Design the track of a pool cleaner that drives on tiles and climbs walls under water, pressed on with only about 10 N on the floor and 6.5 N on a wall. It runs round two wheels, 204 mm apart, each 34 mm wide and 81.2 mm in radius. Each wheel has 70 grooves, 5 mm deep, 4.1 mm wide at the mouth and 2.7 mm at the floor. Alternate grooves are closed at the inner or the outer side, leaving 29.5 mm between the two closed ends. The wheelbase is fixed and there is no tensioner. One wheel drives with 2 N m, 4 N m at peak. The cleaner's belly runs 78 mm below the axles, and the chassis's rigid skirts, just inside the tracks, 81.5 mm; both must pass over drain covers 10 mm high. A ledge at mid-length holds the top run up about 3 mm. Chlorinated water, 40,000 a year.

With no tensioner, the loop has to bring its own tension. I mould it in TPU as one endless piece, with no joint to fail, and 0.9 mm smaller in radius than the wheels. That stretches it by 2π x 0.9 = 5.7 mm. Over a band of 34 x 2.2 mm, at about 25 MPa stiffness, this gives some 12 N.

The wheels' 70 grooves and twice 28 pitches between the axles make 126 inner teeth. They are 4 mm deep and 28.5 mm wide, so they have 0.5 mm of play to each closed groove end and can't walk off sideways.

Every second tooth has a cleat behind it, 7.5 mm high, so the band bends freely between the cleats. It keeps the belly at least 12 mm off the floor. The skirts miss their need: on the wheels the cleats reach 81.2 + 2.2 + 7.5 = 90.9 mm from the axles, which leaves 9.4 mm under the skirts, 0.6 mm too little for a 10 mm drain cover. The brush's fins reach 92.5 mm below the axles, 1.6 mm past the cleats; cleats 1 mm higher would leave them only 0.6 mm to bend and wear. So I keep the cleats at 7.5 mm and ask the chassis's designer to raise the undersides of the skirts by 1 mm instead, to 80.5 mm below the axles. That leaves 10.4 mm. The skirts' inner faces can rise with them, except under the ends of the rear roller's rod, where the clips have only 0.2 mm to spare. There the inner face must stay, and the wall thins from about 2.7 to 1.7 mm.

At the 4 N m peak the pull is 49 N, less than 1 MPa in the band with the tension added. The slack run then loses its tension, which I accept.

CAD program (CadQuery, mm):

```python
"""Track. z = 0 at the inner edge, the origin midway between the axles."""

import math
import cadquery as cq

LEAST_DRAFT = 0.55
AXLE_Y, AXLE_Z = 102, 90
TRACK_X, TRACK_WIDTH = 156, 34
BAND_R, BAND = 80.3, 2.2
WHEEL_TEETH, RUN_TEETH, TOOTH_DEPTH, TOOTH_X = 70, 28, 4, (158.5, 187)


def tan(degrees):
    return math.tan(math.radians(degrees))


def polar(radius, degrees, centre=(0, 0)):
    return centre[0] + radius * math.cos(math.radians(degrees)), centre[1] + radius * math.sin(math.radians(degrees))


def ruled(*loops):
    """A solid through closed loops of points."""
    return cq.Solid.makeLoft([cq.Wire.makePolygon(loop, close=True) for loop in loops], True)


CROWN_TURN = 360 / WHEEL_TEETH  # the top run leaves each wheel one tooth early
CROWN_R = AXLE_Y / math.sin(math.radians(CROWN_TURN))
CROWN_CENTRE = (0, -AXLE_Y / tan(CROWN_TURN))


def track_teeth():
    """Place and outward direction of each inner tooth, from the middle of the bottom run."""
    half = [((2 * AXLE_Y * k / RUN_TEETH, -BAND_R), -90) for k in range(RUN_TEETH // 2)]
    half += [(polar(BAND_R, a, (AXLE_Y, 0)), a) for a in (-90 + CROWN_TURN * k for k in range(WHEEL_TEETH // 2 - 1))]
    top = RUN_TEETH // 2 + 1
    half += [(polar(CROWN_R + BAND_R, a, CROWN_CENTRE), a) for a in (90 - CROWN_TURN * (1 - k / top) for k in range(top + 1))]
    return half + [((-x, y), 180 - a) for (x, y), a in reversed(half[1:-1])]


def track_loop(r, z0, z1):
    """It has that radius at the inner edge, and narrows outward by the least draft, as the wheels do."""
    wires = []
    for z in (z0, z1):
        radius = r - z * tan(LEAST_DRAFT)
        end = polar(radius, 90 - CROWN_TURN, (AXLE_Y, 0))
        outline = (
            cq.Workplane("XY", origin=(0, 0, z))
            .moveTo(-AXLE_Y, -radius)
            .lineTo(AXLE_Y, -radius)
            .threePointArc((AXLE_Y + radius, 0), end)
            .threePointArc(polar(CROWN_R + radius, 90, CROWN_CENTRE), (-end[0], end[1]))
            .threePointArc((-AXLE_Y - radius, 0), (-AXLE_Y, -radius))
            .close()
        )
        wires.append(outline.val())
    return cq.Workplane(obj=cq.Solid.makeLoft(wires, True))


places = [cq.Location((x, y, 0), (0, 0, 1), angle) for (x, y), angle in track_teeth()]
high, edges = AXLE_Z - BAND_R, [(z, z * tan(0.6)) for z in (0, TRACK_WIDTH)]
ends = [(x - TRACK_X, (x - TOOTH_X[0]) * tan(0.6)) for x in TOOTH_X]
cleat = ruled(*[[(1 - less, less - 3.15, z), (high - less, less - 1.45, z), (high - less, 1.45 - less, z), (1 - less, 3.15 - less, z)] for z, less in edges])
cleat = cq.Workplane(obj=cleat).faces(">Z").edges(">X").fillet(5).val()
tooth = ruled(*[[(0.8 - more, -1.6 - more, z), (0.8 - more, 1.6 + more, z), (-TOOTH_DEPTH - more, 0.95 + more, z), (-TOOTH_DEPTH - more, -0.95 - more, z)] for z, more in ends])

band = track_loop(BAND_R + BAND, 0, TRACK_WIDTH).cut(track_loop(BAND_R, -1, TRACK_WIDTH + 1))
track = band.val().fuse(*[cleat.moved(place) for place in places[::2]]).clean()
track = track.fuse(*[tooth.moved(place) for place in places]).clean()

result = cq.Workplane(obj=track)
```
